This housing is the fixed axle of a truck's drive wheel and holds the motor inside it. Positions are from the wheel's mid-plane, plus toward the brake.

Outside, two bearings 110 × 140 × 16 mm carry the wheel at −3 to 13 and 19 to 35, with a spacer between. A nut, M108 × 1.5, clamps them from the minus side. Inside are a stator 96 mm across from 4 to 42, keyed against turning, and a 6202 bearing from −15 to −4. A 15 × 26 × 7 shaft seal ends at −44.

At −36 a 2 mm shield and a gear case with a 36 mm bore are fixed by four M6 screws on a 54 mm circle. From −34 to −14 a pinion that drives the wheel turns beside the housing; its teeth come within 38.25 mm of the axle's centre line. At 62 an end plate with a 122 mm recess takes four M6 on 109 mm. Three motor leads, 10.5 mm as a bundle, leave at 49 through a seal of 19 mm seat, 10 deep. Wheel load is up to 7 kN; the motor gives 850 W. We build 300 a year.

Motor heat has to leave through this part, so it is aluminium 6061-T6, turned from solid and then drilled.

Aluminium grows more than the steel bearings. Their seat is 109.95, and the 0.05 of play closes when both are about 40 K warmer. A shoulder at 35 takes the clamping force of the nut.

Under the bearings the wall between seat and stator bore is 7. Beyond the shoulder it thickens to 12.9, where the end screws need metal, and its outside centres the end plate. The stator slides into a 96.03 bore against a ledge at 4 and is bonded. A shrink fit would swell the bearing seat. A 4 mm pin at 16 keys it, in the gap between the bearings, where the spacer covers the pin.

The minus end closes to a thick floor with the 6202 pocket, the seal's seat and a 35.97 pilot for the gear case. The leads leave through a 15.5 hole with a 19 counterbore for their seal.

The part in build123d (millimetres):

```python
"""Motor housing."""

from math import cos, radians, sin
from build123d import *

B6202 = (15, 35, 11)
B61822 = (110, 140, 16)
RING_Z = -34
RING_W = 20
WHEEL_BEARING_Z = (-3, 19)
MOTOR_BEARING_Z = (-15, 62)
CASE_Z = -72
CASE_T = 34
PILOT_D = 36
HOUSING_D = 122
HOUSING_END = 62
STATOR_D = 96
STATOR_Z = 4
LEAD_Z = 49
LEAD_SEAL = (19, 10)
LEAD_WAY = 15.5
SHAFT_SEAL = (15, 26, 7)
SEAL_Z = -44
LOCK_THREAD = 108
WARM_PLAY = 0.05
REGISTER_PLAY = 0.14
BOND_PLAY = 0.03
SHIELD_T = 2
DOWEL_TIGHT = 3.98
STATOR_PIN_Z = 16
NOSE_SCREWS = (27, 4, 45)
END_SCREWS = (54.5, 4, 45)


def polar(r, angle, about=(0, 0)):
    return about[0] + r * cos(radians(angle)), about[1] + r * sin(radians(angle))


def ring_of(r, count, start=0):
    return [polar(r, start + 360 * k / count) for k in range(count)]


def outline(points, plane=Plane.XY):
    """A polygon; a third number rounds that corner."""
    with BuildSketch(plane) as sketch:
        with BuildLine():
            Polyline([p[:2] for p in points], close=True)
        make_face()
        for u, v, r in (p for p in points if len(p) == 3):
            fillet(sketch.vertices().sort_by_distance((u, v, 0))[0], r)
    return sketch.sketch


def half_section(*points):
    """Half of a round piece as (radius, z); a third number chamfers that corner."""
    corners = []
    for before, here, after in zip(points[-1:] + points[:-1], points, points[1:] + points[:1]):
        at = Vector(here[:2])
        corners += [at + (Vector(p[:2]) - at).normalized() * here[2] for p in (before, after)] if len(here) == 3 else [at]
    return outline([(p.X, p.Y) for p in corners], Plane.XZ)


def circles(plane, d, places):
    with BuildSketch(plane) as sketch:
        with Locations(*places):
            Circle(d / 2)
    return sketch.sketch


LEAD_PORT = Plane((HOUSING_D / 2 - LEAD_SEAL[1], 0, LEAD_Z), x_dir=(0, 1, 0), z_dir=(1, 0, 0))


def groove(r, root, place):
    start, width = place
    return [(r, start), (root, start), (root, start + width), (r, start + width)]


seat, nose, shoulder, face = (B61822[0] - WARM_PLAY) / 2, CASE_Z + CASE_T + SHIELD_T, WHEEL_BEARING_Z[1] + B61822[2], RING_Z + RING_W + 2
floor, relief = MOTOR_BEARING_Z[0], WHEEL_BEARING_Z[0] - 2
register, bore, pocket = (HOUSING_D - REGISTER_PLAY) / 2, (STATOR_D + BOND_PLAY) / 2, (B6202[1] + BOND_PLAY) / 2
with BuildPart() as part:
    revolve(half_section((SHAFT_SEAL[1] / 2, SEAL_Z, 0.5), (PILOT_D / 2 - 0.015, SEAL_Z, 0.5), (PILOT_D / 2 - 0.015, nose), (36, nose, 0.5), (36, face), (LOCK_THREAD / 2, face, 1),
                         *groove(LOCK_THREAD / 2, LOCK_THREAD / 2 - 1.2, (relief, 3))[:3], (seat, relief + 3, 0.5), (seat, shoulder), (seat + 4, shoulder), (seat + 4, shoulder + 2),
                         (register, shoulder + 2, 0.5), (register, HOUSING_END, 0.5), (bore, HOUSING_END, 1), (bore, STATOR_Z),
                         (STATOR_D / 2 - 3, STATOR_Z), (STATOR_D / 2 - 3, floor + B6202[2]), (pocket, floor + B6202[2], 0.5), (pocket, floor),
                         (11.5, floor), (11.5, SEAL_Z + SHAFT_SEAL[2]), (SHAFT_SEAL[1] / 2, SEAL_Z + SHAFT_SEAL[2])), Axis.Z)
    extrude(circles(Plane.XY.offset(nose), 6, ring_of(*NOSE_SCREWS)), 16, mode=Mode.SUBTRACT)
    extrude(circles(Plane.XY.offset(HOUSING_END), 6, ring_of(*END_SCREWS)), -18, mode=Mode.SUBTRACT)
    extrude(circles(Plane.YZ, LEAD_WAY, [(0, LEAD_Z)]), HOUSING_D, mode=Mode.SUBTRACT)
    extrude(circles(LEAD_PORT, LEAD_SEAL[0], [(0, 0)]), LEAD_SEAL[1], mode=Mode.SUBTRACT)
    extrude(circles(Plane.YZ, DOWEL_TIGHT, [(0, STATOR_PIN_Z)]), HOUSING_D, mode=Mode.SUBTRACT)  # a pin under the spacer keys the stator

result = part.part
```
